Flakes of coating fall onto a linear stage in a vacuum chamber. A fixed roof has to keep them off the ball screw, 12 wide, and the rail under it, 24 wide, while the carriage travels beneath.

- It spans two end plates whose inner faces are 198 apart. Each plate is 10 thick and can be recessed to take it.
- Each plate has two M3 threads, 6 to either side of the centre line and 3 outward from its inner face.
- The carriage passes 5 below the plates' tops. Its two wings run past on both sides, with 40 between them.
- A flat payload plate travels 4 above the plates' tops, so nothing may stand up.
- No load but its own weight; -10 to +180 °C; 200 a year.

Nothing loads this piece, so the gaps around it decide its sizes. Between wings 40 apart I make it 38 wide, 1 mm clear on each side and still 7 mm wider than the rail at each edge. The length of 212 lets it lap 7 mm onto each end plate.

Screw heads must not stand up under the payload plate, so they are countersunk. An M3 head is 1.9 mm deep, and a 2.5 mm sheet holds it with some metal left below. Let in flush, that sheet also leaves 2.5 mm of air above the carriage.

It is 6061 like the plates and the base that holds them apart, so they grow together in the heat and the screws aren't dragged sideways. A laser cuts the outline with R2 corners; the upper edge is then chamfered and the four holes countersunk.

The part in build123d (millimetres):

```python
"""Cover."""

from build123d import *

BREAK = 0.3  # chamfer on the upper edge
CLEAR = {2.5: 2.9, 3: 3.4, 4: 4.5, 5: 5.5}  # ISO 273 medium
SUNK_D = 6.72
BASE_L = 198
COVER_W, COVER_T, COVER_R = 38, 2.5, 2
COVER_LAP = 7
COVER_L = BASE_L + 2 * COVER_LAP
COVER_SCREW_IN = 3
COVER_SCREW_Y = 6
DOWN = (Align.CENTER, Align.CENTER, Align.MAX)


def mirrored(half):
    """A whole outline from its right half, which runs upward."""
    return [*half, *((-x, *rest) for x, *rest in reversed(half))]


def outline(corners):
    """A sketch through corners (x, y) or (x, y, radius)."""
    with BuildSketch() as sketch:
        with BuildLine():
            Polyline([corner[:2] for corner in corners], close=True)
        make_face()
        for x, y, radius in (corner for corner in corners if len(corner) == 3):
            fillet(sketch.vertices().sort_by_distance((x, y, 0))[0], radius)
    return sketch.sketch


def above(z):
    """A face at that height, seen from above."""
    return Plane.XY.offset(z)


def holes(plane, points, d, depth):
    """Holes from a face into the piece."""
    with Locations(plane), Locations(*points):
        Cylinder(d / 2, depth, align=DOWN, mode=Mode.SUBTRACT)


def countersinks(plane, points, d):
    """90 degree countersinks of that diameter."""
    with Locations(plane), Locations(*points):
        Cone(0, d / 2, d / 2, align=DOWN, mode=Mode.SUBTRACT)


def rims(part, *heights):
    """The outer edges of the end faces at those heights."""
    faces = [face for face in part.faces().filter_by(Plane.XY) if any(abs(face.center().Z - z) < 1e-6 for z in heights)]
    return [edge for face in faces for edge in face.outer_wire().edges()]


COVER_HOLES = [(s * COVER_SCREW_Y, COVER_SCREW_IN) for s in (-1, 1)]
COVER_OUTLINE = mirrored([(COVER_L / 2, -COVER_W / 2, COVER_R), (COVER_L / 2, COVER_W / 2, COVER_R)])
COVER_SCREWS = [(s * (BASE_L / 2 + inward), y) for s in (-1, 1) for y, inward in COVER_HOLES]

with BuildPart() as cover:
    extrude(outline(COVER_OUTLINE), amount=COVER_T)
    chamfer(rims(cover, COVER_T), BREAK)
    holes(above(COVER_T), COVER_SCREWS, CLEAR[3], COVER_T)
    countersinks(above(COVER_T), COVER_SCREWS, SUNK_D)

result = cover.part
```
